Landing leg for a crop-spraying drone, leaning outward 20 degrees. Distances run down its axis from the floor of the upper socket.

- Upper socket: 20.25 mm bore, M3 bolt fore and aft at 24 mm.
- Tank clamp: a 20 mm collar centred at 217 mm.
- Tee for the cross tube: 20 mm bore, centred at 430 mm, M3 bolt fore and aft at 442 mm.
- Skid tee: 20.25 mm bore, floor at 495 mm, M3 bolt across the craft at 477 mm. The skid's centre lies at 509 mm.

In the worst landing two legs share 2.5 kN, which comes up from the skid. The cross tube stops the legs from spreading. The leg is rinsed daily and flies on every trip, so grams count. Plan for 4,000 a year.

Every neighbour grips a round 20 mm, so a plain tube does the job without fittings of its own. It is 6061-T6, sawn to 495 mm and anodised black against the spray.

The lowest stretch settles the wall. Each leg takes 1.25 kN. From skid to cross tube the leg runs 79 mm along its axis, which is 27 mm sideways at 20 degrees: 1,250 x 27 = 34 N m. A 1.5 mm wall has a section modulus of 375 mm³, so bending stresses it to 90 MPa. The thrust along the leg, 1,250 x cos 20° = 1,175 N on 87.2 mm², adds 13 MPa. That makes about 103 MPa against a yield of about 275. The tube weighs some 115 g.

Three 3.2 mm holes go through both walls for the M3 bolts. The upper two run fore and aft. Sideways bending barely stresses the metal there, so they cost little strength. The lowest runs across the craft, where the moment has fallen to about 14 N m. The tank clamp grips by friction and needs no hole.

The model, in CadQuery:

```python
"""Leg, along z from its lower end at z = 0 up to the floor of the upper socket; y runs fore and aft.

LEG_STOP, LEG_BOLT and down_leg count down the axis from the hub's underside, 10 mm above that floor.
"""

from math import cos, radians
import cadquery as cq

ARM_Z = 530
HUB_PLATE_T = 2
HUB_GAP = 45
HUB_FLOOR = -HUB_GAP / 2
HUB_LOW = HUB_FLOOR - HUB_PLATE_T
LEG_D = 20
LEG_WALL = 1.5
LEG_SPLAY = 20
LEG_TOP = ARM_Z + HUB_LOW
LEG_STOP = 10
LEG_BOLT = 34
FOOT_D = 36
CROSS_Z = 92
CROSS_TEE = dict(d=24, half=22, reach=38, stop=16, lean=LEG_SPLAY, bolt=28, run_bolt=-12, seat=12.5)
SKID_TEE = dict(d=26, half=25, reach=46, stop=14, lean=0, bolt=32, run_bolt=0, seat=14.5)
SKID_Z = FOOT_D / 2


def down_leg(z):
    """How far down a leg the height z lies."""
    return (LEG_TOP - z) / cos(radians(LEG_SPLAY))


LEG_L = down_leg(SKID_Z) - SKID_TEE["stop"] - LEG_STOP

LEG_HOLES = [(LEG_L + LEG_STOP - LEG_BOLT, "XZ", 3.2),
             (LEG_L + LEG_STOP - down_leg(CROSS_Z) + CROSS_TEE["run_bolt"], "XZ", 3.2),
             (SKID_TEE["bolt"] - SKID_TEE["stop"], "YZ", 3.2)]

part = cq.Workplane("XY").circle(LEG_D / 2).circle(LEG_D / 2 - LEG_WALL).extrude(LEG_L)
for z, plane, size in LEG_HOLES:
    part = part.cut(cq.Workplane(plane).center(0, z).circle(size / 2).extrude(LEG_D, both=True))

result = part
```
